A wire bonder presses its tool down with a moving coil on the rear arm of a lever. The coil sits in the ring gap of a fixed magnet and pushes upward.

Heights from the pole's top face:
- Pole: 20 mm in diameter, 0 to -10 mm. The pot round it has a 28 mm bore, open down to -18 mm.
- The coil hangs from a cup whose rim, 22 to 26 mm in diameter, is at 0 with the lever at rest.
- The lever's pivot is at 0, 75 mm to the side. The coil has risen 3.4 mm when the tool lands; the lever tilts from -1° to 2.9°.
- Mean radial field across the winding at landing: about 0.21 T, to be measured.
- Push: at least 3 N, for up to 0.2 s.
- Supply: 24 V, controlled up to 0.36 A.
- The moving weight should be small.
- 200 a year.

Force is field x wire length x current, so 3 N at 0.36 A and 0.21 T needs at least 40 m of wire. I wind 600 turns on a mean diameter of 24 mm: 45 m, which gives 0.21 x 45 x 0.36 = 3.4 N.

**Winding.** Self-bonding enamelled copper wire is wound on a mandrel and keeps its shape without a bobbin, which would take up gap and add weight. The section of 2 x 12 mm leaves 0.04 mm² a turn, room for 0.16 mm wire. That makes 39 Ω, so 0.36 A needs 14 V of the 24 V.

**Diameters.** 22 and 26 mm match the cup's rim and leave 1 mm to pole and pot. The lever's arc shifts the coil's lower end by about 0.5 mm.

**Length.** At landing 12 - 3.4 = 8.6 mm still faces the pole. A 10 mm coil would keep only 6.6 mm.

**Heat.** 0.36² x 39 = 5 W for 0.2 s is 1 J, under 1 K in about 8 g of copper.

The model, in CadQuery:

```python
"""Force coil. A self-supporting winding of bonded enamelled wire: 600 turns, 39 ohm, 9.5 N/A. For the bond time 0.36 A add 145 gf at the tool.
z = 0 is the coil's lower end, 12 mm below the pole's top face with the lever at rest."""

import cadquery as cq


def make_ring(bore, d, length):
    """A ring that stands on z = 0."""
    return cq.Workplane("XY").circle(d / 2).circle(bore / 2).extrude(length)


result = make_ring(22, 26, 12)
```
